- Job: guide cables through the middle of a robot joint and carry the magnet that shows the output's angle.
- Datum: the tube's front end, z = 0, rear positive.
- Output flange: 12.00 mm bore, 4.8 mm deep, up to z = 4.8. It turns the tube at 30 rpm and must hold it without a key.
- Rubber lip seal for a 12 mm shaft: z = 5.5 to 9.5. It turns 3,000 rpm faster than the tube and keeps grease in.
- Rotor shaft: 13 mm bore, turning round the tube behind the seal.
- Ball bearing, 12 mm bore, 4 mm wide: z = 51.5 to 55.5. It must slide off by hand.
- Ring magnet, 10 mm bore, 11.8 mm outside, 3 mm long: z = 57 to 60. The cover's wall begins at z = 60.8.
- Cables need 8 mm clear. The tube is fitted from the front, through the seal; the bearing then slides on from the rear.
- 1,500 a year.

The seal rubs at π x 0.012 x 50 = 1.9 m/s, which would wear a groove in soft metal. I take 420 stainless, cut from drawn tube, hardened to HRC 50 and ground outside.

Seal and bearing set 12 mm outside. A 9 mm bore leaves a 1.5 mm wall and gives the cables 1 mm more than they need. The turning shaft is 0.5 mm away all round.

Two ground diameters do different work. The first 4.8 mm are 12.04 mm, a press fit in the flange that needs no key. From there the tube is 11.98 mm, so the bearing slides off.

The last 3 mm are turned down to 9.97 mm for the magnet, which is bonded against the shoulder. Being 11.8 mm outside, it stays below the tube's own surface and passes seal and bearing during assembly. The step leaves a wall of just under 0.5 mm, which carries only the magnet.

CAD program (CadQuery, mm):

```python
"""Wire tube."""

import cadquery as cq

EDGE, LEAD = 0.2, 0.3  # broken edges, lead-in chamfers
SLIP = 0.03  # play of spigots and bonded seats, taken off the shaft unless that is a bought part
TUBE_D, TUBE_BORE, TUBE_L, TUBE_PRESS, TUBE_IN = 12, 9, 60, 0.04, 4.8
TUBE_PLAY = 0.02  # taken off the diameter, so that the ball bearing slides off by hand
ANGLE_MAGNET = (10, 11.8, 3)  # on the tube's end; it passes the tube's seal and bearing
TUBE_STEP = TUBE_L - ANGLE_MAGNET[2]
WIRE_TUBE = [
    (TUBE_D + TUBE_PRESS, 0, LEAD), (TUBE_D + TUBE_PRESS, TUBE_IN), (TUBE_D - TUBE_PLAY, TUBE_IN + EDGE), (TUBE_D - TUBE_PLAY, TUBE_STEP, LEAD),
    (ANGLE_MAGNET[0] - SLIP, TUBE_STEP), (ANGLE_MAGNET[0] - SLIP, TUBE_L, EDGE / 2), (TUBE_BORE, TUBE_L, EDGE), (TUBE_BORE, 0, EDGE)]


def corners(outline):
    """An outline's corners as (radius, z), with the chamfers cut."""
    plain, points = [cq.Vector(row[0] / 2, row[1]) for row in outline], []
    for k, (row, p) in enumerate(zip(outline, plain)):
        beside = (plain[k - 1], plain[(k + 1) % len(plain)])
        points += [p + (q - p).normalized() * row[2] for q in beside] if len(row) > 2 else [p]
    return [(p.x, p.y) for p in points]


tube = cq.Workplane("XZ").polyline(corners(WIRE_TUBE)).close().revolve(360, (0, 0, 0), (0, 1, 0))

result = tube
```
